This is the rotating ring of a small spindle bearing: it carries the shaft and gives the balls their inner track. Take the lower face as datum.

It fits a 20 mm shaft and is 12 mm high. The lower face sits against a 25 mm shaft shoulder with an R0.6 fillet; the upper face may meet a similar one. Eleven 6.35 mm balls run round it, centres on a 31 mm circle at height 5.967. They bear on it along a line that leans 15° from the radial plane, with the contact below the ball's centre. A cage with a 30 mm bore circles outside and may shift 0.15 mm sideways.

Worst loads are 6,000 N radial, which puts 2,820 N on one ball, or 3,000 N of thrust entering the lower face. Speed reaches 35,000 rpm, at up to 120 °C in grease. In handling, the balls can be pulled upward and must not leave the ring. We need 20,000 a year.

The ring needs a hard track, a true bore and a shoulder on each side of the balls: the lower one for thrust, the upper one to hold them in handling. Making the two equal puts the groove's centre at mid-height, 6 mm, and gives an even section for the quench.

The groove radius is 0.52 of the ball diameter, 3.30 mm. A close groove spreads the load where ball and ring curve away from each other. Its bottom is 24.64 mm across, which leaves a 2.3 mm wall over the bore.

The 27.3 mm lands make shoulders 1.33 mm high and stay 1.35 mm clear of the cage, far more than its sideways shift. Corners of 0.8 mm at both ends of the bore clear R0.6 fillets.

I choose 100Cr6, turned from tube with lands, groove and bore in one chucking, then hardened and ground. The groove is superfinished for the speed.

CAD program (FreeCAD, mm):

```python
"""Inner ring. A raceway between two equal shoulders. The lower face takes the thrust."""

from math import cos, radians, sin, sqrt
import FreeCAD as App
import Part
from FreeCAD import Vector

BORE = 20  # ISO 15 shaft seat
OUTSIDE = 42  # of the whole bearing, ISO 15; here it only sets the ball circle
WIDTH = 12
CORNER = 0.8  # clears the R0.6 fillets of the shaft's shoulders
CORNER_R = 2.5  # these corners are slightly crowned
BALL_D = 6.35  # 1/4 inch, ISO 3290 grade 5
PITCH_D = (BORE + OUTSIDE) / 2
CONTACT = radians(15)  # contact angle
INNER_LAND_D = 27.3
INNER_CHAMFER = 0.4
INNER_GROOVE_R = 0.52 * BALL_D
LOAD_LINE = Vector(cos(CONTACT), 0, sin(CONTACT))
INNER_OFFSET = LOAD_LINE * (INNER_GROOVE_R - BALL_D / 2)
BALL_CENTRE = Vector(PITCH_D / 2, 0, WIDTH / 2 - INNER_OFFSET.z)
INNER_GROOVE = BALL_CENTRE + INNER_OFFSET

bore, land = BORE / 2, INNER_LAND_D / 2
groove = Part.makeTorus(INNER_GROOVE.x, INNER_GROOVE_R, Vector(0, 0, INNER_GROOVE.z))

# middle of each corner arc, measured from the sharp corner along x and z
crown = CORNER_R - sqrt(CORNER_R**2 - CORNER**2 / 2)
mid = CORNER / 2 - crown / sqrt(2)

lower_corner = Part.Arc(
    Vector(bore + CORNER, 0, 0),
    Vector(bore + mid, 0, mid),
    Vector(bore, 0, CORNER),
).toShape()
seat = Part.makeLine(Vector(bore, 0, CORNER), Vector(bore, 0, WIDTH - CORNER))
upper_corner = Part.Arc(
    Vector(bore, 0, WIDTH - CORNER),
    Vector(bore + mid, 0, WIDTH - mid),
    Vector(bore + CORNER, 0, WIDTH),
).toShape()
outside = Part.makePolygon([
    Vector(bore + CORNER, 0, WIDTH),
    Vector(land - INNER_CHAMFER, 0, WIDTH),
    Vector(land, 0, WIDTH - INNER_CHAMFER),
    Vector(land, 0, INNER_CHAMFER),
    Vector(land - INNER_CHAMFER, 0, 0),
    Vector(bore + CORNER, 0, 0),
])
profile = Part.Wire([lower_corner, seat, upper_corner] + outside.Edges)
ring = Part.Face(profile).revolve(Vector(0, 0, 0), Vector(0, 0, 1), 360).cut(groove)

result = ring
Part.show(result)
```
